- Closes one quarter of a machine's base at the side and on top. A cable chain can lie on its top, and service staff take it off with the columns and axes in place.
- Datum: the machine's middle at deck level; the outside is −x, the front −y.
- It runs from the middle, where its counterpart begins, to the nose's edge at y −492.7.
- A linear axis lies inboard of x −273, but above the deck its cover reaches x −283 and its table's carriage x −300; the base's floor is at z −175.
- A column stands at x −400 to −360, y −75 to 75, with its foot at z −1.5, and stays in place. A separate plate fills x −359.5 to −274.5 back from y −58.
- M4 threads: in bars under the deck at x −300, y −486.5 and −64; in the floor's flange, whose outer face is x −398.5, at y −420 and −30, z −161.
- Must be earthed. 240 a year.

One folded sheet does both jobs: a top strip 125.5 wide, a wall 175 high outside, and a 22 lip inboard that stiffens the edge beside the axis. It is 1.5 mm steel, laser-cut, bent and powder coated, with the long cut edges brushed because hands meet them.

The column decides the shape at the rear end. The cover cannot be lifted over it, so the top is notched round it, with 2.5 of room at the column's inboard face and 0.5 in front. With the axis's own cover off, and its table and chain out of the way, this cover moves 2 outward, then up and forward, and comes away. A second notch leaves space for the neighbouring plate.

Four 4.5 holes meet the threads, two on top and two low in the wall. A serrated washer under one wall screw cuts through the paint and earths the sheet. A 16 hole near the front takes a snap-in plug.

CAD program (build123d, mm):

```python
"""Left side cover."""

from build123d import *

def grid(us, vs):
    return [(u, v) for u in us for v in vs]


def both(size, middle=0):
    return (middle - size, middle + size)


CLEAR = {3: 3.4, 4: 4.5, 5: 5.5, 6: 6.6, 8: 9, 10: 11, 12: 12.5}
SHEET = 1.5
SEAM = 0.2
EDGE_BREAK = 0.3  # on cut edges that a hand meets: brushed, since the cover is too large to tumble
HALF_W = 400
SPLIT = 492.5
BELLY = 35
DECK = 210
PAN_SCREW_Z = 49
SIDE_SCREWS = (-420, -30, 30, 420)
DECK_SCREW_X, DECK_SCREW_Y, DECK_LIP = (125, 300), 6, 22
PLUGS, PLUG_HOLE = [(383, y) for y in both(441)], 16
MID_BAR = 58
DECK_SCREW_YS = [*both(SPLIT - DECK_SCREW_Y), *both(MID_BAR + DECK_SCREW_Y)]
Y_X = 208
SIDE_COVER_X = Y_X + 66.5
COLUMN_W = 40
COLUMN_D = 150
COLUMN_GAP, COVER_SLIP = 0.5, 2  # round a column, and the side cover's way outward before it is lifted off
TURNS = {"+X": (0, 90, 0), "-X": (0, -90, 0), "+Y": (-90, 0, 0), "-Y": (90, 0, 0), "+Z": (0, 0, 0), "-Z": (180, 0, 0)}
HANGING = (Align.CENTER, Align.CENTER, Align.MAX)
CUT = Mode.SUBTRACT


def on(face, level, points=((0, 0),)):
    """Places on a face at that level, their z pointing out of it; points are the two other coordinates."""
    k = "XYZ".index(face[1])
    return [Location((*p[:k], level, *p[k:]), TURNS[face]) for p in points]


def block(xs, ys, zs, mode=Mode.ADD):
    with Locations(tuple((a + b) / 2 for a, b in (xs, ys, zs))):
        Box(*(abs(b - a) for a, b in (xs, ys, zs)), mode=mode)


def bore(places, d, depth):
    with Locations(places):
        Cylinder(d / 2, depth, align=HANGING, mode=CUT)


def outline(plane, corners):
    """A polygon; a third number rounds that corner."""
    with BuildSketch(plane) as sketch:
        Polygon(*(c[:2] for c in corners), align=None)
        for u, v, radius in (c for c in corners if len(c) == 3):
            fillet(sketch.vertices().sort_by_distance((u, v, 0))[0], radius)
    return sketch.sketch


def folded(plane, corners, t=SHEET):
    """Section of a bent sheet that lies to the left of these corners. A third number is a bend's outside radius; else it is 2 t."""
    points = [Vector(c[:2]) for c in corners]
    ways = [(b - a).normalized() for a, b in zip(points, points[1:])]
    near, far = [], []
    for corner, point, a, b in zip(corners, points, [ways[0], *ways], [*ways, ways[-1]]):
        inner = point + Vector(0, 0, t).cross(a + b) / (1 + a.dot(b))
        outside, turn = corner[2] if len(corner) == 3 else 2 * t, a.cross(b).Z
        radii = [] if abs(turn) < 1e-9 else [outside, outside - t] if turn > 0 else [outside - t, outside]
        near.append((point.X, point.Y, *radii[:1]))
        far.append((inner.X, inner.Y, *radii[1:]))
    return outline(plane, near + far[::-1])


def break_edges(sheet, size, t=SHEET):
    """Chamfers the cut edges of both faces, but for round holes. A size of 0 leaves the sheet as the laser cuts it."""

    def across(edge):
        return abs(edge.length - t) < 0.001

    def is_cut(face):
        return any(map(across, face.edges())) and face.area < t * face.outer_wire().length

    if size:
        chamfer(sheet.faces().filter_by(is_cut).edges().filter_by(lambda edge: not across(edge) and not edge.is_closed), size)


def make_right_side_cover(edge_break=EDGE_BREAK):
    """Outer strip of the deck and side wall, from the nose to the column's middle; it lies about the deck's level."""
    inboard = HALF_W - COLUMN_W - COLUMN_GAP - COVER_SLIP
    with BuildPart() as cover:
        extrude(folded(Plane.XZ.offset(SEAM), [(HALF_W, BELLY - DECK), (HALF_W, 0), (SIDE_COVER_X, 0), (SIDE_COVER_X, -DECK_LIP)]), SPLIT - 2 * SEAM, dir=(0, -1, 0))
        block((inboard, HALF_W), both(COLUMN_D / 2 + COLUMN_GAP), (-4, 0), CUT)
        block((SIDE_COVER_X, inboard), both(MID_BAR + SEAM), (-DECK_LIP, 0), CUT)
        break_edges(cover, edge_break)
        bore(on("+Z", 0, grid(DECK_SCREW_X[1:], DECK_SCREW_YS[::2])), CLEAR[4], SHEET)
        bore(on("+Z", 0, PLUGS[:1]), PLUG_HOLE, SHEET)
        bore(on("+X", HALF_W, grid(SIDE_SCREWS[:2], [PAN_SCREW_Z - DECK])), CLEAR[4], SHEET)
    return cover.part


edge_break = EDGE_BREAK

with BuildPart() as cover:
    add(make_right_side_cover(edge_break))
    mirror(about=Plane.YZ, mode=Mode.REPLACE)

result = cover.part
```
